A robot's left arm is a steel core inside two cover halves. Design the half that faces the body and the trays.

Datum: the core's centre line, with distances run down it from the shoulder axis.

- The core is 20 mm square and runs from −32 to 460. It is straight to 200, then bends 52° on a 60 mm radius, then is straight again.
- The outer half meets this one in the plane of the centre line.
- At 0 a 48 mm steel hub comes through to the core.
- At 327 and 443 tray bars of 16 mm come through. They flex under load and must not touch the cover.
- Close behind the first bar, two leads come out toward the trays; their plugs measure 7.8 × 4.5 mm.
- A fixed trim on the body ends 13.6 mm from the centre line at the shoulder.
- The cover should read as a slender arm with closed tips, carry nothing and wipe clean. 200 a year.

A long, shallow, unloaded half shell at this volume is a vacuum-forming job. ABS 2.5 mm thick is stiff enough once it is bonded to the core.

The inner side is flat where it lies along the core. Its outer face is 12.65 mm from the centre line: 10 mm of core, 0.15 mm of glue and 2.5 mm of wall. That leaves about 1 mm to the body's trim. The outline swells to 120 mm at the shoulder and narrows toward the wrist, and the closed tips are drafted so that the piece releases.

All openings are routed on the flat side. The hub gets 50 mm. Each bar gets 22 mm, which is 3 mm clear all round, so tray loads stay in the steel. A 10 mm hole beside the core, at 302, passes the plugs, whose diagonal is 9 mm.

The model, in CadQuery:

```python
"""Left inner arm. The origin is where the shoulder axis meets the core's centre line; z runs down the limb, and the form's front, toward -y, is the arm's inner side."""

import math
import cadquery as cq

FRONT, BACK = (-1, 1)
LIGHT_WALL = 2.5
DRAFT = 3
GLUED_SEAM = 0.09
BOND = 0.15  # glue line
ARCH_LENGTH = 150  # half length of the flanks' swell, which is 0 on an arm
UPPER_LEAN = 30
FOREARM_FALL = 8
ELBOW_START, ELBOW_R, ELBOW_BEND = 200, 60, 90 - UPPER_LEAN - FOREARM_FALL
CORE = 20
ARM_INSIDE = CORE / 2 + BOND + LIGHT_WALL  # the flat inner side is bonded to the core
# Rows: z, half width, depth to the front, depth to the back, fullness in front and behind (2 is an ellipse), local swell of the flanks (none on an arm).
ARM = (
    (-108, 6, 3, 3, 2.2, 2.2, 0),
    (-107, 12, 6, 7, 2.3, 2.2, 0),
    (-101, 23, 10, 14, 2.6, 2.2, 0),
    (-85, 37, 12.4, 24, 3, 2.2, 0),
    (-50, 53, ARM_INSIDE, 38, 3.6, 2.3, 0),
    (0, 60, ARM_INSIDE, 47, 4, 2.4, 0),
    (70, 54, ARM_INSIDE, 46, 4, 2.4, 0),
    (140, 42, ARM_INSIDE, 37, 4, 2.4, 0),
    (195, 34, ARM_INSIDE, 29, 4, 2.5, 0),
    (240, 35, ARM_INSIDE, 28, 4, 2.5, 0),
    (296, 36, ARM_INSIDE, 27, 4, 2.5, 0),
    (376, 31, ARM_INSIDE, 21, 4, 2.6, 0),
    (441, 27, ARM_INSIDE, 17, 4, 3, 0),
    (486, 29, 17, 15, 3, 2.6, 0),
    (520, 27, 18, 14, 2.6, 2.4, 0),
    (537, 20, 13, 11, 2.3, 2.2, 0),
    (543, 12, 7, 6.5, 2.2, 2.2, 0),
    (544, 6, 3, 3, 2.2, 2.2, 0))
STEP = 16  # between the sections of its loft
POINTS = 12  # round half a section
BAR_RUN = (327, 443)
BAR_HOLE = 22
ARM_LEAD = (18, 302)  # across and down the limb
LEAD_HOLE = 10
SHOULDER_HUB = 48


def tan(degrees):
    return math.tan(math.radians(degrees))


def stations(rows):
    """Distance of each row along the form, and the slopes of curves through the rows that never overshoot."""
    steps = [math.hypot(b[0] - a[0], max(abs(v - u) for u, v in zip(a[1:4], b[1:4]))) for a, b in zip(rows, rows[1:])]
    rates = [[(v - u) / h for u, v in zip(a, b)] for a, b, h in zip(rows, rows[1:], steps)]
    slopes = [rates[0], *([2 * p * q / (p + q) if p * q > 0 else 0 for p, q in zip(a, b)] for a, b in zip(rates, rates[1:])), rates[-1]]
    marks = [0]
    for h in steps:
        marks.append(marks[-1] + h)
    return marks, slopes


MARKS, SLOPES = stations(ARM)
LENGTH = MARKS[-1]


def row_at(s):
    """The row at distance s along the form."""
    k = min(max(sum(mark <= s for mark in MARKS) - 1, 0), len(MARKS) - 2)
    h = MARKS[k + 1] - MARKS[k]
    t = (s - MARKS[k]) / h
    return [(1 + 2 * t) * (1 - t) ** 2 * a + t * (1 - t) ** 2 * h * p + t * t * (3 - 2 * t) * b + t * t * (t - 1) * h * q
            for a, b, p, q in zip(ARM[k], ARM[k + 1], SLOPES[k], SLOPES[k + 1])]


def skin_point(s, angle, side):
    """The point at distance s along the form and at an angle round its front or back. The flanks lean in from the seam by the draft."""
    z, half, front, back, n_front, n_back, arch = row_at(s)
    before, after = row_at(max(s - 8, 0)), row_at(min(s + 8, LENGTH))
    flare = math.atan2(before[1] - after[1], after[0] - before[0])
    deep, n = (front, n_front) if side == FRONT else (back, n_back)
    across, ahead = math.cos(angle), math.sin(angle)
    r = (abs(across) ** n + abs(ahead) ** n) ** (-1 / n)
    y = deep * r * ahead
    half += arch * math.exp(-(y / ARCH_LENGTH) ** 4) - y * tan(DRAFT) * math.cos(flare)
    return half * r * across, side * y, z - y * tan(DRAFT) * math.sin(flare) * across ** 2


def skin_frame(s, angle, side, depth):
    """The point that lies a depth under the skin, and the skin's outward normal."""
    p = skin_point(s, angle, side)
    u, v = ([b - a for a, b in zip(p, skin_point(*near, side))] for near in ((s, angle + 1e-5), (s + 1e-3, angle)))
    n = [u[i - 2] * v[i - 1] - u[i - 1] * v[i - 2] for i in range(3)]
    n = [side * c / math.hypot(*n) for c in n]
    return [a - depth * c for a, c in zip(p, n)], n


def along_arm(run):
    """Where the section lies that is so far down the limb."""
    turn = min(max(run - ELBOW_START, 0) / ELBOW_R, math.radians(ELBOW_BEND))
    return (cq.Location((-ELBOW_R, 0, ELBOW_START), (0, -math.degrees(turn), 0))
            * cq.Location((ELBOW_R, 0, run - ELBOW_START - turn * ELBOW_R)))


def levels():
    """Distances along the form at which its sections lie. They crowd at a limb's tips."""
    count = max(round(LENGTH / STEP), 4)
    return [LENGTH * (k / count - 0.12 * math.sin(math.tau * k / count)) for k in range(count + 1)]


def contour(s, side, depth, edge, z=None):
    """Half a section, from +x to -x. Both ends lie at y = edge; with z it is pressed flat at that height."""
    half = [skin_frame(s, math.pi * k / POINTS, side, depth)[0] for k in range(POINTS // 2 + 1)]
    x, _, height = skin_frame(s, 0, BACK, depth)[0]
    half = [(p[0], p[1], p[2] if z is None else z) for p in ((x, edge, height), *half[1:])]
    points = [*half, *((-x, y, z) for x, y, z in half[-2::-1])]
    return cq.Edge.makeSpline([cq.Vector(*p) for p in points], parameters=list(range(POINTS + 1)))


def half_body(side, depth=0, reach=0):
    """The solid front or back of the form. With reach it runs on so far past the parting, as the room in a shell and as its forming tool."""
    marks, wires = levels(), []
    for s in marks:
        z = skin_frame(s, math.pi / 4, BACK, depth)[0][2]
        tip = s in (marks[0], marks[-1])
        curve = contour(s, side, depth, 0 if reach else side * GLUED_SEAM, z if tip else None)
        start, end = curve.startPoint(), curve.endPoint()
        corners = [end, start]
        if reach:
            out = reach * tan(2 * DRAFT)
            corners[1:1] = [end + cq.Vector(-out, -side * reach, 0), start + cq.Vector(out, -side * reach, 0)]
        wire = cq.Wire.assembleEdges([curve, *(cq.Edge.makeLine(a, b) for a, b in zip(corners, corners[1:]))])
        if tip:  # a limb's tips have draft
            wire = wire.rotate(cq.Vector(0, 0, z), cq.Vector(1, 0, z), -side * math.copysign(DRAFT, z))
        wires.append(wire.moved(along_arm(z) * cq.Location((0, 0, -z))))
    return cq.Workplane(obj=cq.Solid.makeLoft(wires))


ARM_REACH = 8  # the room in a half runs so far past its parting
ARM_LEAD_AT = along_arm(ARM_LEAD[1]) * cq.Location((-ARM_LEAD[0], 0, 0))
INNER_ARM_HOLES = [(cq.Location(), SHOULDER_HUB + 2), *((along_arm(run), BAR_HOLE) for run in BAR_RUN), (ARM_LEAD_AT, LEAD_HOLE)]


def make_left_inner_arm():
    half = half_body(FRONT).cut(half_body(FRONT, LIGHT_WALL, reach=ARM_REACH))
    for place, d in INNER_ARM_HOLES:
        half = half.cut(cq.Workplane("XZ", origin=place.toTuple()[0]).circle(d / 2).extrude(60))
    return half


result = make_left_inner_arm()
```
